- The product is a crystal furnace whose ampoule lift hangs in front of a steel mast. Two of these arms, one above the other, carry the lift.
- Datum: middle of the upright's front face at the arm's height.
- At the root, two steel side plates hold the arm to the upright. They stand 50 mm apart once their bolt is tight, and reach 55 mm forward of the datum. They are welded on over a shim, so that they first pass the coated upright, also 50 mm wide, with 0.5 mm to spare.
- At the front, a lug of the lift lies on top of the arm. It is held by a vertical M10 bolt, 208 mm forward of the datum and 12 mm to the left.
- Worst load at the bolt, with the lift jammed: 1.2 kN down and 1.9 kN sideways together. Normal load: about 150 N down.
- In normal use the bolt should sink by less than 0.1 mm.
- Dry laboratory air.
- 24 a year.

The jam bends the arm both ways at once: 250 N m downward and 395 N m sideways at the root. That calls for a section equally stiff in both directions, so I take square tube rather than flat bar or channel.

S235 tube of 50 × 50 × 2.5 mm fits between the side plates, with the shim's play, and can be welded to them. With 6,900 mm³ of section modulus each way, the corner stress is about 93 MPa, well under 235 MPa. The normal 150 N sinks the bolt by some 0.01 mm.

The tube is sawn to 230 mm, which leaves 22 mm beyond the bolt's centre. An 11 mm hole goes through the upper and lower walls, 12 mm off the middle to meet the lug. The front end stays open, so a spacer can be slid in for the bolt to pass through, and the walls are not crushed when it is tightened.

The model, in build123d:

```python
"""Lift arm, drawn standing on its root: the origin is the datum, Z points forward, Y up and X to the right."""

from build123d import *

M3 = 3
M4 = 4
M5 = 5
M6 = 6
M8 = 8
M10 = 10
M12 = 12
M16 = 16
M25 = 25
CLEAR = {M3: 3.4, M4: 4.5, M5: 5.5, M6: 6.6, M8: 9, M10: 11, M12: 12.2, M16: 16.2, M25: 25.2}  # clearance holes by thread size
TUBE, TUBE_WALL, TUBE_R = 50, 2.5, 4
MAST_W = 618
MAST_X = (MAST_W - TUBE) / 2
ARM_L, ARM_ZS, ARM_BOLT_Y, ARM_BOLT_OUT = 230, (275, 623), -233, 12
LUG_T = 6
UP = (0, 0, 1)
RIGHT = (1, 0, 0)
FRONT = (0, -1, 0)
REAR = (0, 1, 0)
HIGH = (Align.CENTER, Align.CENTER, Align.MAX)


def seat(point, way, across=None):
    """A place whose z axis points along way: a screw's head bears here, and its shank runs the other way."""
    return Plane(origin=point, x_dir=across, z_dir=way).location


ARM_AT = [seat((-MAST_X, -TUBE / 2, z), FRONT, RIGHT) for z in ARM_ZS]
LIFT_BOLTS = [seat((-MAST_X - ARM_BOLT_OUT, ARM_BOLT_Y, z + TUBE / 2 + LUG_T), UP, REAR) for z in ARM_ZS]


def drill(places, d, depth, origin=Location()):
    """Holes from the screws' seats, in the piece that stands at origin."""
    with Locations(*[origin.inverse() * place for place in places]):
        Cylinder(d / 2, depth, align=HIGH, mode=Mode.SUBTRACT)


def tube_section():
    with BuildSketch() as sketch:
        RectangleRounded(TUBE, TUBE, TUBE_R)
        RectangleRounded(TUBE - 2 * TUBE_WALL, TUBE - 2 * TUBE_WALL, TUBE_R - TUBE_WALL, mode=Mode.SUBTRACT)
    return sketch.sketch


with BuildPart() as arm:
    extrude(tube_section(), ARM_L)
    drill(LIFT_BOLTS[:1], CLEAR[M10], LUG_T + TUBE, ARM_AT[0])

result = arm.part
```
